Each stator tooth carries a coil, and each side of that coil needs insulation from the iron and from the next coil. One piece should do both.

Take y from the motor's axis along the tooth's centreline, and x across it. Moulded skirts at the stack's ends offer support at x = 6.3 mm and y = 52.2 mm. The coil side fills y = 44.4 to 51.95 mm, starting at x = 6.55 mm and reaching 13.45 mm at the back. The slot's middle line is 15° from the centreline; the neighbour's coil mirrors ours across it, with its own liner. The iron is 36 mm long.

The wire is wound after the piece is in place. The drive's link voltage is about 283 V, and I want at least 2 mm of surface between wire and iron at the ends. Expect 120 °C in service and one cure at 150 °C. We use 720,000 a year.

There is a quarter of a millimetre between skirt and wire, which is film, not a moulding. I use 0.25 mm PET, cut on a steel-rule die and folded hot over a bar, so that the creases stay.

The strip has four legs. A short lip lies under the coil, the flank covers the tooth side, the back covers the yoke, and a flap runs down the slot's middle line. The flap is held open for winding and then folded in. The neighbour's flap lies against it, so two coils are parted by 0.5 mm of film.

The liner is 40.4 mm long and stands 2.2 mm out of the iron at each end, which gives the surface distance asked for. Inside bend radii are 0.3 mm, to follow the coil's corners without cracking the film.

PET is good for about 130 °C in continuous use, so 120 °C leaves little in hand; the short cure is well below its melting point, but it shrinks the film by about 1.5%, which is 0.3 mm at each end. 1.9 mm then stands out of the iron; with the film's 0.25 mm edge that makes 2.15 mm of surface, still over the 2 mm asked for, but only just.

The model, in FreeCAD:

```python
"""Slot liner."""

import math
import FreeCAD as App
import Part
from FreeCAD import Vector

TEETH = 12
SHEET_T = 0.5
SHEETS = 72
STACK = SHEETS * SHEET_T
TOOTH_W = 11
YOKE_AT = 53
SKIRT_T = 0.8
LINER_T, LINER_BEND, LINER_LIP_TO, LINER_FLAP_TO, LINER_OVER = 0.25, 0.3, 11.2, 42.6, 2.2  # it stands out of the stack at both ends: 2.4 from wire to iron
LINER_LENGTH = STACK + 2 * LINER_OVER
COIL_W = TOOTH_W + 2 * (LINER_T + SKIRT_T)
COIL_IN, COIL_OUT = 44.4, YOKE_AT - LINER_T - SKIRT_T


def slope(angle):
    return math.tan(math.radians(angle))


def liner_line():
    """Corners of the slot liner's middle line: lip under the coil, flank, back, and the flap along the slot's middle."""
    half, flank, under, back = 180 / TEETH, (COIL_W - LINER_T) / 2, COIL_IN - LINER_T / 2, COIL_OUT + LINER_T / 2
    return [(LINER_LIP_TO, under), (flank, under), (flank, back), *[(y * slope(half) - 0.6 * LINER_T, y) for y in (back, LINER_FLAP_TO)]]


def liner_side(offset):
    """Edges of the middle line with its bends, moved outwards by offset."""
    points = [Vector(x, y, -LINER_LENGTH / 2) for x, y in liner_line()]
    normals = [Vector(a.y - b.y, b.x - a.x, 0).normalize() for a, b in zip(points, points[1:])]
    radius = LINER_BEND + LINER_T / 2
    edges = []
    start = points[0] + normals[0] * offset
    for corner, n1, n2 in zip(points[1:-1], normals, normals[1:]):
        centre = corner - (n1 + n2) * (radius / (1 + n1.dot(n2)))
        a, middle, b = [centre + n * (radius + offset) for n in (n1, (n1 + n2).normalize(), n2)]
        edges += [Part.LineSegment(start, a).toShape(), Part.Arc(a, middle, b).toShape()]
        start = b
    edges.append(Part.LineSegment(start, points[-1] + normals[-1] * offset).toShape())
    return edges


def make_slot_liner():
    """It wraps one side of a coil. Its creased flap is held open for winding, and then parts the coil from its neighbour."""
    outer, inner = liner_side(LINER_T / 2), liner_side(-LINER_T / 2)
    lip_end = Part.LineSegment(outer[0].Vertexes[0].Point, inner[0].Vertexes[0].Point).toShape()
    flap_end = Part.LineSegment(outer[-1].Vertexes[-1].Point, inner[-1].Vertexes[-1].Point).toShape()
    outline = Part.Wire(Part.sortEdges(outer + [flap_end] + inner + [lip_end])[0])
    return Part.Face(outline).extrude(Vector(0, 0, LINER_LENGTH))


result = make_slot_liner()
Part.show(result)
```
